This is one half of a 400 mm mains heating tool's housing, split lengthwise. Its partner has a lip 1 wide and 1.5 high, 1.5 in from the outside; twelve 2.9 x 19 thread-forming screws enter from this half.

Measured from the nose face, seam and tool axis, it locates a transformer core 59.8 wide, 21.6 high and 62 long, centred 128 back; two hot bars 11 high, ending 31 from the seam, 18 and 72 back, each pushing up to 46 N; a 40 x 40 x 10 fan, 379 back and 9.5 up; a 27 x 19.5 mains inlet in the tail, 21 down; an 11 mm lens neck on the axis; an 8 mm bush 17.5 out; and a 13 mm knob shank entering sideways 26 back. A hanging loop's 6.7 mm eye, 18 inside the tail, pulls 25 N. A push button's plate, 27 long, 20.4 wide and 3 thick, lies across the seam, centred 190 back with its top 28.5 up. The circuit board's heat sink, 233 to 316 back, reaches 18.5 into this half. Mains parts are inside. We need 10,000 a year.

Mains parts inside and a hand outside call for an insulating, flame-retardant plastic, and 10,000 a year pays for an injection mould. I use PC-ABS V0 with a 2.5 mm wall. Cross ribs are 1 mm thick at the seam and thicken with the draft to about 1.7 at the side wall. That is 0.68 of the 2.5 wall, a little over the usual 0.6, so faint sink marks may show outside; a textured finish helps to hide them.

Screw heads sit in 6.2 mm wells whose floor is 11 from the seam, so a 19 mm screw reaches 8 mm into the other half. A rebate 1.7 deep takes the 1.5 lip. The rib windows leave 1.35 round the core for squeezed foam. Each bar slides into a pocket 16.5 deep that tapers until it squeezes the bar by 0.04 a side, so closing the housing takes up the play in height. A 14.2 mm collar lets the knob shank turn free, and a 6.2 mm post holds the loop's eye. The openings in nose and tail run lengthwise, across the mould's pull, so slides form them.

CAD program (build123d, mm):

```python
"""Screw shell."""

import functools
import math
from build123d import *

LENGTH, AXIS = 400, 37.5
TAIL = (36.5, (24.5, 32), (36.5, 20), 1, 1.8, 4)
GRIP = (30.5, (12.4, 30.2), (30.2, 12.4), 0, 0, 2)
NECK = (29.5, (23, 27.5), (32.5, 19), 0.3, 2, 4)
BARREL = (AXIS, (21.5, 32.5), (32.5, 19), 1, 2, 4)
NOSE = (25.5, (19, 22.5), (25, 16), 0.5, 2, 7)
STATIONS = [(-LENGTH, TAIL, 0), (-371, TAIL, -0.2), (-355, GRIP, -0.2), (-198, GRIP, 0.1),
            (-179, NECK, 0.5), (-175, BARREL, 0.5), (-11, BARREL, -0.5), (0, NOSE, -0.5)]
CREASE_R, SEAM_W, SEAM_DEPTH = 2, 0.4, 0.5
VALLEYS, VALLEY_DEPTH, VALLEY_LEAN, LEDGE = [(-153, -104), (-76, -28)], 2.3, 15, (24, 26)  # between the barrel's three bands
SCOOP_AT, SCOOP_R = (37.5, 32.5), 14
FLAT_X, FLAT_R = (-334, -219), 31.3  # flats along the grip's eight edges
PANEL_X, PANEL_H, PANEL_DEPTH = (-173.5, -15.5), 33, 0.5
SEAT_X, SEAT_Z = (-202, -179.8), 28.5
GUARD_Y, GUARD_TOP, GUARD_ENDS = 10.5, 2, [(-197.5, 29, 3), (-176, 35, 7)]  # fins beside the button: x, height, foot
NOSE_VENTS, NOSE_SPOKES = [(11.5, 15.3), (18.5, 22.5)], (5, 11.5)  # radii of the slots; upright and level spoke
TAIL_VENTS, TAIL_SPOKES = [(4.5, 7.5), (10, 13), (15.5, 18.5)], (4, 2.5)
WALL, DRAFT, FINE_DRAFT, RIB, PLAY = 2.5, 1, 0.6, 1, 0.1
FIT = 0.25  # round the lip and bought parts
LIP_W, LIP_H = 1, 1.5
SCREWS = [(-391, 30), (-379, -30), (-350, 25), (-350, -25), (-320, 25), (-271, -25),
          *[(x, way * z) for x, z in ((-170, 30.5), (-91, 30.5), (-11, 27.5)) for way in (1, -1)]]
WELL_D, WELL_FLOOR = 6.2, 11
BOSS_D = 6.2
SLEEVE_D = 9.4
CLEAR_D = 3.2
BUTTON_X = -190
PLATE_L, PLATE_W, PLATE_T, PLATE_LAP, JAW = 27, 20.4, 3, 2.2, 1.5
LENS_D = 14
LENS_SUNK = 0.3
BUSH_D = 8
SOCKET_Y = 17.5
LENS_T = 1.2
LENS_NECK = 11
BUSH_BODY_D = 11
TERMINAL_X, TERMINAL_L, TERMINAL_H, TERMINAL_Y, HUB_H, HOT_GAP = -20, 50, 36, 29, 11, 1.5
INSULATOR_H = 48
INSULATOR_T = 3
TERMINAL_END = TERMINAL_X - TERMINAL_L
LEAD_X = -54
CARRIER_Y = 31
CARRIER_T = 4
POCKET_L, POCKET_DEPTH, CHEEK, CRUSH = 3.5, 16.5, 1.3, 0.04  # the ends of the carriers, which are the hot bars, wedge into tapered pockets as the shells are screwed shut
CARRIERS = [(TERMINAL_X, 1, 10), (TERMINAL_END, -1, POCKET_L)]  # inner face, way out, length of the pocket's cheeks; the front ones cradle the bush too
KNOB_X = -26
COLLAR_D, COLLAR_BORE, COLLAR_Y = 17, 14.2, 35.5  # the knob's shank runs free in it
LOOP_Y = 26.5
LOOP_Z = -2.5
LOOP_T = 4
TONGUE_W = 15
EYE_X = 18
CORE_X = -128
CORE_W = 59.8
CORE_L = 31
CORE_T = 21.6
WINDOW_L = 22.5
FOAM_SQUEEZED = 1.35
FAN_X, FAN_Z, FAN_W, FAN_T = -379, 9.5, 40, 10
INLET_Z = -21
INLET_W = 27
INLET_H = 19.5
INLET_PITCH = 14
BOARD_X = -368
BOARD_Y = 16.6
BOARD_T = 1.6
SINK_X = 52
SINK_L = 83
SINK_FACE = -2
SINK_W = 17
SINK_LIFT, SINK_BASE, SINK_FOOT, SINK_FIN, SINK_GAP, SINK_FINS = 3, 3, 6, 1.5, 4, 5
SINK_H = SINK_LIFT + SINK_BASE + SINK_FINS * (SINK_GAP + SINK_FIN)
SINK_HOLES = [(SINK_X + x, SINK_FACE - SINK_W + SINK_FOOT / 2) for x in (14, SINK_L - 14)]
STOP, STOP_Y, GUSSET_L, GUSSET_PITCH = RIB / 2 + 0.5, 25, 7, 12
FAN_MOUTH, TONGUE_WAY = (0, 40, FAN_W / 2 - 3), (LOOP_Z, TONGUE_W / 2 + FIT, LOOP_Y + LOOP_T / 2 + FIT)
RIBS = [(FAN_X, (FAN_Z, FAN_W / 2 + FIT, FAN_W / 2 + FIT), (INLET_Z, 4.5, INLET_PITCH / 2 + 3.5), TONGUE_WAY),
        (FAN_X + FAN_T / 2 + STOP, FAN_MOUTH), (FAN_X - FAN_T / 2 - STOP, FAN_MOUTH, TONGUE_WAY),
        *[(CORE_X + way * (WINDOW_L + 2), (0, CORE_T / 2 + FOAM_SQUEEZED, CORE_W / 2 + FOAM_SQUEEZED), (0, 40, 16)) for way in (1, -1)],
        *[(CORE_X + way * (CORE_L + STOP), (0, 40, STOP_Y)) for way in (1, -1)],
        (LEAD_X + 10, (0, TERMINAL_H / 2 + HOT_GAP, 40), (2, INSULATOR_H / 2 + 3.5, INSULATOR_T / 2 + HOT_GAP)),  # leads the air through the fins of the hot terminals between the bars
        *[(x + way * (CARRIER_T + RIB / 2 + 0.35), (0, 40, SOCKET_Y + BUSH_BODY_D / 2 + PLAY)) for x, way, _ in CARRIERS]]


def slope(degrees):
    return math.tan(math.radians(degrees))


def roof(section, inset):
    """The two ends of a section's roof, which starts 1 beyond the seam."""
    top, (y, z) = section[:2]
    return (-1, top - inset + slope(2)), (y - 0.45 * inset, z - inset)


def half_section(x, section, inset):
    _, _, (y, z), roof_crown, side_crown, radius = section
    seam, corner = roof(section, inset)
    upper, lower = [(y - inset, way * (z - 0.4 * inset)) for way in (1, -1)]
    with BuildSketch(Plane.YZ.offset(x)) as sketch:
        with BuildLine():
            SagittaArc(seam, corner, roof_crown) if roof_crown else Line(seam, corner)
            Line(corner, upper)
            mirror(about=Plane.XZ)
            SagittaArc(upper, lower, side_crown) if side_crown else Line(upper, lower)
            Line(seam, (seam[0], -seam[1]))
        make_face()
        fillet(sketch.vertices().filter_by(lambda v: v.X > 0), radius)
    return sketch.sketch


def valley(x0, x1, inset):
    """The dips between two bands, above and below, with a ledge on the flank and a ramp at each end."""
    seam, corner = roof(BARREL, VALLEY_DEPTH + inset)
    ledge = (LEDGE[0] - 0.45 * inset, LEDGE[1] - inset)
    outline = (seam, corner, ledge, (36, ledge[1] - 3), (36, 45), (-1, 45))
    points = [(y, (z - AXIS) / math.cos(math.radians(VALLEY_LEAN))) for y, z in outline]
    with BuildSketch(Plane.YZ) as sketch:
        with BuildLine():
            SagittaArc(*points[:2], BARREL[3])
            Polyline(*points[1:], points[0])
        make_face()
        fillet(sketch.vertices().sort_by_distance(points[1])[0], BARREL[5])
    rear, front = [Pos(x + way * (0.35 * inset + 0.6), 0, AXIS) * Rot(0, way * VALLEY_LEAN, 0) * sketch.sketch for x, way in ((x0, -1), (x1, 1))]
    with BuildPart() as dips:
        loft([Pos(-5, 1.5, 4) * rear, rear, front, Pos(5, 1.5, 4) * front], ruled=True)
        mirror(about=Plane.XY)
    return dips.part


@functools.cache
def hull(inset):
    """The solid +y half of the housing, inset from its outside."""
    with BuildPart() as body:
        loft([half_section(x + shift * inset, section, inset) for x, section, shift in STATIONS], ruled=True)
        for x, _, _ in [] if inset else STATIONS[:2] + STATIONS[-2:]:
            fillet([e for e in body.edges().filter_by_position(Axis.X, x - 0.1, x + 0.1) if e.center().Y > 0], CREASE_R)
        for x0, x1 in VALLEYS:
            add(valley(x0, x1, inset), mode=Mode.SUBTRACT)
        with BuildSketch(Plane.YZ.offset(-LENGTH)):  # scoops in the tail's corners
            with Locations(SCOOP_AT, (SCOOP_AT[0], -SCOOP_AT[1])):
                Circle(SCOOP_R + inset)
        extrude(amount=45, both=True, mode=Mode.SUBTRACT)
        with BuildSketch(*[Plane.XY.rotated((22.5 + 45 * k, 0, 0)) for k in range(-2, 2)]):  # flats on the grip
            (x0, x1), low = FLAT_X, FLAT_R - inset
            Polygon((x0, low), (x1, low), (x1 + 4, low + 3), (x0 - 4, low + 3), align=None)
        extrude(amount=8, both=True, mode=Mode.SUBTRACT)
        with BuildSketch(Plane.XZ.rotated((-DRAFT if inset else 0, 0, 0))):  # the button's seat
            x0, x1, low = SEAT_X[0] - inset / 2, SEAT_X[1] + inset / 2, SEAT_Z - inset
            Polygon((x0, low), (x1, low), (x1 + 6, low + 10), (x0 - 6, low + 10), align=None)
        extrude(amount=30, both=True, mode=Mode.SUBTRACT)
        with BuildSketch():  # seam, and end walls that are drafted inside
            end, lean = (inset, 45 * slope(FINE_DRAFT)) if inset else (-1, 0)
            Polygon((end - LENGTH, 0), (-end, 0), (-end - lean, 45), (end + lean - LENGTH, 45), align=None)
        extrude(amount=45, both=True, mode=Mode.INTERSECT)
    return body.part


def peg(d, y0, y1, taper=FINE_DRAFT):
    """A boss or cored hole along y, d across at y0."""
    return Solid.make_cone(d / 2, d / 2 + (y1 - y0) * slope(taper), y1 - y0, Plane((0, y0, 0), (1, 0, 0), (0, 1, 0)))


def rib(x, *windows):
    with BuildPart() as plate:
        with BuildSketch():
            root = RIB / 2 + 40 * slope(FINE_DRAFT)
            Polygon((x - RIB / 2, 0), (x + RIB / 2, 0), (x + root, 40), (x - root, 40), align=None)
        extrude(amount=38, both=True)
        with BuildSketch(Plane.YZ.offset(x)):
            for z, half, depth in windows:
                mouth = half + depth * slope(FINE_DRAFT)
                Polygon((0, z - mouth), (depth, z - half), (depth, z + half), (0, z + mouth), align=None)
        extrude(amount=2, both=True, mode=Mode.SUBTRACT)
    return plate.part


def grille(slots, spokes):
    """Rings of slots, parted by two spokes."""
    with BuildSketch() as sketch:
        for inner, outer in reversed(slots):
            Circle(outer)
            Circle(inner, mode=Mode.SUBTRACT)
        Rectangle(spokes[0], 50, mode=Mode.SUBTRACT)
        Rectangle(50, spokes[1], mode=Mode.SUBTRACT)
        fillet(sketch.vertices(), 1)
    return sketch.sketch


def seam_face(inset):
    return hull(inset).faces().sort_by(Axis.Y)[0]


def props():
    """Gussets behind the transformer's stops, pockets for the carriers, jaws for the switch plate and a post for the loop."""
    with BuildPart() as solid:
        for way in (1, -1):
            with BuildSketch(Plane.YZ.offset(CORE_X + way * (CORE_L + STOP))), GridLocations(0, GUSSET_PITCH, 1, 2):
                Polygon((STOP_Y, -0.6), (35, -0.75), (35, 0.75), (STOP_Y, 0.6), align=None)
            extrude(amount=way * GUSSET_L)
        floor, mouth = CARRIER_Y - CRUSH, HUB_H - 2 * CRUSH + 2 * POCKET_DEPTH * slope(FINE_DRAFT)
        for x, way, length in CARRIERS:
            cheeks, pad = [(x + way * (HOT_GAP + span / 2), 0) for span in (length, POCKET_L)]
            with BuildSketch(Plane.XZ.offset(POCKET_DEPTH - floor)), Locations(cheeks), GridLocations(0, mouth + CHEEK, 1, 2):
                Rectangle(length, CHEEK)
            with BuildSketch(Plane.XZ.offset(-floor)), Locations(pad):
                Rectangle(POCKET_L, mouth)
            extrude(amount=-20, taper=-FINE_DRAFT)
        with BuildSketch(Plane.XZ), Locations((BUTTON_X, SEAT_Z - 2)), GridLocations(PLATE_L + JAW - PLATE_LAP, 0, 2, 1):
            Rectangle(PLATE_LAP + JAW, PLATE_T + JAW + 0.5)
        extrude(amount=-30, taper=-FINE_DRAFT)
        with Locations((EYE_X - LENGTH, 0, LOOP_Z)):
            add(peg(BOSS_D, FAN_W / 2 + FIT, 40))
            add(peg(CLEAR_D, FAN_W / 2, 35, -FINE_DRAFT), mode=Mode.SUBTRACT)
        add(hull(WALL / 2), mode=Mode.INTERSECT)
    return solid.part


def half_shell(inside):
    """What both shells share, as the +y half; inside: the bosses, screw sleeves and heat sink stops of this one."""
    with BuildPart() as shell:
        add(hull(0))
        for x, top, foot in GUARD_ENDS:
            with BuildSketch(Plane.YZ.offset(x)):
                Polygon((GUARD_Y, SEAT_Z - 1), (GUARD_Y + foot, SEAT_Z - 1), (GUARD_Y + GUARD_TOP, top), (GUARD_Y + 0.3, top), align=None)
        loft(ruled=True)
        with BuildSketch(Plane.YZ.offset(PANEL_X[0])):  # recess for the rating label
            Rectangle(40, PANEL_H, align=(Align.MIN, Align.CENTER))
            add(Plane.YZ.to_local_coords(half_section(0, BARREL, PANEL_DEPTH)), mode=Mode.SUBTRACT)
        extrude(amount=PANEL_X[1] - PANEL_X[0], mode=Mode.SUBTRACT)
        with Locations((KNOB_X, 0, 0)):
            add(peg(COLLAR_D, CARRIER_Y, COLLAR_Y, -DRAFT))
        add(hull(WALL), mode=Mode.SUBTRACT)
        add([*(rib(*row) & hull(WALL / 2) for row in RIBS), props(), *inside])
        with BuildSketch(Plane.YZ):  # nose: air outlet, lamp and coil socket
            add(grille(NOSE_VENTS, NOSE_SPOKES))
            Circle(LENS_NECK / 2 + PLAY)
            with Locations((SOCKET_Y, 0)):
                Circle(BUSH_D / 2 + PLAY)
        extrude(amount=-WALL - 0.4, mode=Mode.SUBTRACT)
        with BuildSketch(Plane.YZ):
            Circle(LENS_D / 2 + PLAY)
        extrude(amount=-LENS_SUNK - LENS_T, mode=Mode.SUBTRACT)
        with BuildSketch(Plane.YZ):
            Circle(LENS_D / 2 + 2 * LENS_SUNK)
        extrude(amount=-2 * LENS_SUNK, taper=60, mode=Mode.SUBTRACT)
        with BuildSketch(Plane.YZ.offset(-LENGTH)):  # tail: air intake, mains inlet and the loop's slot
            with Locations((0, FAN_Z)):
                add(grille(TAIL_VENTS, TAIL_SPOKES))
            with Locations((0, INLET_Z)):
                RectangleRounded(INLET_W + 2 * PLAY, INLET_H + 2 * PLAY, 3)
            with Locations((LOOP_Y, LOOP_Z)):
                Rectangle(LOOP_T + 2 * PLAY, TONGUE_W + 2 * PLAY)
        extrude(amount=WALL + 0.4, mode=Mode.SUBTRACT)
        with BuildSketch(Plane.XZ.offset(-PLATE_W / 2 - PLAY)), Locations((BUTTON_X, SEAT_Z - PLATE_T / 2)):  # the switch plate's grooves
            Rectangle(PLATE_L + PLAY, PLATE_T + PLAY)
        extrude(amount=PLATE_W, taper=-FINE_DRAFT, mode=Mode.SUBTRACT)
        with Locations((KNOB_X, 0, 0)):
            add(peg(COLLAR_BORE, TERMINAL_Y, 40, DRAFT), mode=Mode.SUBTRACT)
    return shell.part


def bosses():
    """The screw bosses, each tied to the wall by a web."""
    with BuildPart() as posts:
        for x, z in SCREWS:
            with Locations((x, 0, z)):
                add(peg(BOSS_D, 0, 30))
            with BuildSketch(Plane.XY.offset(z)):
                Polygon((x - 0.8, 0), (x + 0.8, 0), (x + 1.1, 25), (x - 1.1, 25), align=None)
            extrude(amount=math.copysign(10, z))
        add(hull(WALL / 2), mode=Mode.INTERSECT)
    return posts.part


places = [(x, 0, z) for x, z in SCREWS]
rebate = seam_face(WALL - LIP_W - FIT) - seam_face(WALL + PLAY)
seam_line = Face.make_rect(3 * LENGTH, 3 * AXIS, Plane.XZ) - seam_face(SEAM_DEPTH)
sink_stops = [rib(BOARD_X + x, (0, 40, SINK_H + BOARD_T - BOARD_Y + 2 * FIT)) & hull(WALL / 2) for x, _ in SINK_HOLES]
with BuildPart() as sleeves:
    with Locations(*places):
        add(peg(SLEEVE_D, WELL_FLOOR - 2, 35))
    add(hull(WALL / 2), mode=Mode.INTERSECT)
with BuildPart() as shell:
    add(half_shell([bosses(), sleeves.part, *sink_stops]))
    extrude(rebate, LIP_H + 2 * PLAY, dir=(0, 1, 0), mode=Mode.SUBTRACT)
    extrude(seam_line, SEAM_W, dir=(0, 1, 0), mode=Mode.SUBTRACT)
    with Locations(*places):
        add([peg(WELL_D, WELL_FLOOR, 35), peg(CLEAR_D, 0, WELL_FLOOR)], mode=Mode.SUBTRACT)
    mirror(about=Plane.XZ, mode=Mode.REPLACE)

result = shell.part
```
